- Protects the right rear corner of a drone's battery cradle, and supports one tab of the pack inside.
- Datum: x from the aircraft's mid-plane, y forward from the cradle's rear face, z from the cradle's top; in mm.
- Cradle: side face at x 143, corner radius 31, walls leaning in by 0.6° toward the top. A moulded rim runs round it at z −90.
- Screw pads for 2.9 mm tapping screws: on the rear at x 72 and 110, z −79 and −9; on the side at y 88 and 125, z −54 and −15.
- The pack slides down past it, filling x up to 121 and y from 13 forward, bumpers included.
- Its tab covers x 74 to 94, y 4.5 to 10.5, and must rest at z 16 without shifting sideways.
- Tab load: 75 N in a hard climb.
- Knocks when packs are changed; sun and dust.
- 5,000 a year.

The guard takes knocks, so I choose unfilled PA6, which is tougher than a glass-filled grade. It must be UV-stabilised, because plain PA6 turns brittle in the sun. Injection moulding gives the curved 3 mm shell, which follows the cradle's corner and its 0.6° lean; that lean also serves as draft. It starts just above the cradle's rim.

The top is a ledge at z 16, cut away where the pack passes. The screws should not carry the tab's 75 N, so two 1.8 mm ribs under the ledge stand on the cradle's top. They lie at x 74 and 94, under the tab's two edges. Two lips, 6 mm high, flank the tab with 0.2 mm of play and keep it from shifting.

Eight screws, four on each face, hold the shell close to the cradle. Their 3.4 mm holes are drilled after moulding, because they point in two directions across the mould's pull and would need slides.

The model, in CadQuery:

```python
"""Right corner guard. It stands on the cradle's top with two ribs; the pack's tab rests over them, between the lips.

Drawn in the aircraft's coordinates: the brief's datum lies at x 0, y -315, z 721.
"""

import math
import cadquery as cq


def tan(degrees):
    return math.tan(math.radians(degrees))


DRAFT = 1
CORE_DRAFT = 0.6
CLEAR = {3: 3.4, 4: 4.5, 5: 5.5, 6: 6.6, 8: 8.2}  # clearance holes
CROSS_Y = 113
BATTERY_X, BATTERY_Y, BATTERY_Z = 62, -218, 470
BATTERY_W = 114
BATTERY_L = 164
BATTERY_HEAD_Z = (267, 300)
HEAD_TAB, HEAD_TAB_X = (20, 6, 5), 22  # width, reach and height; the pack's outer tab, which rests on this guard
CRADLE_X, CRADLE_REAR, CRADLE_R, CRADLE_WALL = 143.5, -315, 31, 3
CRADLE_FOOT, CRADLE_LOW, CRADLE_TOP, CRADLE_RIM = 590, 626, 721, 5
CORNER_EDGE_X, CORNER_END_Y, CORNER_STEP_Y = 60, -176, -238  # of the corner guards
CORNER_REAR_SCREWS, CORNER_SIDE_SCREWS = ((72, 110), (642, 712)), ((-227, -190), (667, 706))  # x and z; y and z
CORNER_LIP_Y, CORNER_LIP_H = (-311, -305), 6


def prism(u0, u1, v0, v1, start, end, draft, radius=0):
    """A rectangular extrusion that narrows by its draft from start to end."""

    def outline(inset, z):
        sketch = (
            cq.Sketch()
            .push([((u0 + u1) / 2, (v0 + v1) / 2)])
            .rect(u1 - u0 - 2 * inset, v1 - v0 - 2 * inset)
            .reset()
        )
        if radius:
            sketch = sketch.vertices().fillet(radius - inset).reset()
        return sketch.moved(cq.Location((0, 0, z)))

    return (
        cq.Workplane("XY")
        .placeSketch(outline(0, start), outline((end - start) * tan(draft), end))
        .loft(ruled=True)
    )


CORNER_LOW, CORNER_TOP = CRADLE_LOW + CRADLE_RIM + 0.8, BATTERY_Z + BATTERY_HEAD_Z[0]
PACKS_X, PACKS_REAR = BATTERY_X + BATTERY_W / 2, BATTERY_Y - BATTERY_L / 2


def corner_seats():
    """Where the screws' heads bear, and the directions out of the work."""
    lean = tan(CORE_DRAFT)
    out = lambda z: CRADLE_WALL - (z - CRADLE_FOOT) * lean
    rear = [((x, CRADLE_REAR - out(z), z), (0, -1, lean)) for x in CORNER_REAR_SCREWS[0] for z in CORNER_REAR_SCREWS[1]]
    return rear + [((CRADLE_X + out(z), y, z), (1, 0, lean)) for y in CORNER_SIDE_SCREWS[0] for z in CORNER_SIDE_SCREWS[1]]


def corner_body():
    flank = (
        cq.Workplane("YZ")
        .polyline([
            (CORNER_END_Y, CORNER_LOW),
            (CORNER_END_Y - 5.5, CRADLE_TOP),
            (CORNER_STEP_Y + 2, CRADLE_TOP),
            (CORNER_STEP_Y - 2, CORNER_TOP),
            (-400, CORNER_TOP),
            (-400, CORNER_LOW),
        ])
        .close()
        .extrude(200, both=True)
        .edges(cq.selectors.BoxSelector((-1, CORNER_STEP_Y + 1, CRADLE_TOP - 1), (1, CORNER_END_Y - 5, CRADLE_TOP + 1)))
        .fillet(3)
    )
    edge = prism(CORNER_EDGE_X, 200, -400, 0, CORNER_LOW, CORNER_TOP, 3.2)
    shell = prism(
        -CRADLE_X - CRADLE_WALL, CRADLE_X + CRADLE_WALL, CRADLE_REAR - CRADLE_WALL, CRADLE_WALL,
        CRADLE_FOOT, CORNER_TOP, CORE_DRAFT, CRADLE_R + CRADLE_WALL,
    )
    return shell.intersect(flank).intersect(edge)


def corner_window():
    return prism(
        -PACKS_X - 3, PACKS_X + 3, PACKS_REAR - 2.3, -CROSS_Y - 18,
        CORNER_TOP - CRADLE_WALL, CORNER_TOP, -10, 4,
    )


tab, half = BATTERY_X + HEAD_TAB_X, HEAD_TAB[0] / 2

room = (
    prism(-CRADLE_X, CRADLE_X, CRADLE_REAR, 0, CRADLE_FOOT, CORNER_TOP - CRADLE_WALL, CORE_DRAFT, CRADLE_R)
    .faces(">Z")
    .edges()
    .fillet(1.2)
)
guard = corner_body().cut(room).cut(corner_window())

# ribs
for x in (tab - half, tab + half):
    guard = guard.union(prism(x - 0.9, x + 0.9, CRADLE_REAR, PACKS_REAR - 4, CRADLE_TOP, CORNER_TOP - 1, -DRAFT))

# lips
for x in (tab - half - 2.8, tab + half + 0.2):
    guard = guard.union(prism(x, x + 2.6, *CORNER_LIP_Y, CORNER_TOP, CORNER_TOP + CORNER_LIP_H, 3, 1))

# screw holes
for at, out in corner_seats():
    guard = guard.cut(
        cq.Workplane(cq.Plane(origin=at, normal=out))
        .workplane(offset=0.6)
        .circle(CLEAR[3] / 2)
        .extrude(-(0.6 + CRADLE_WALL + 1))
    )

result = guard
```
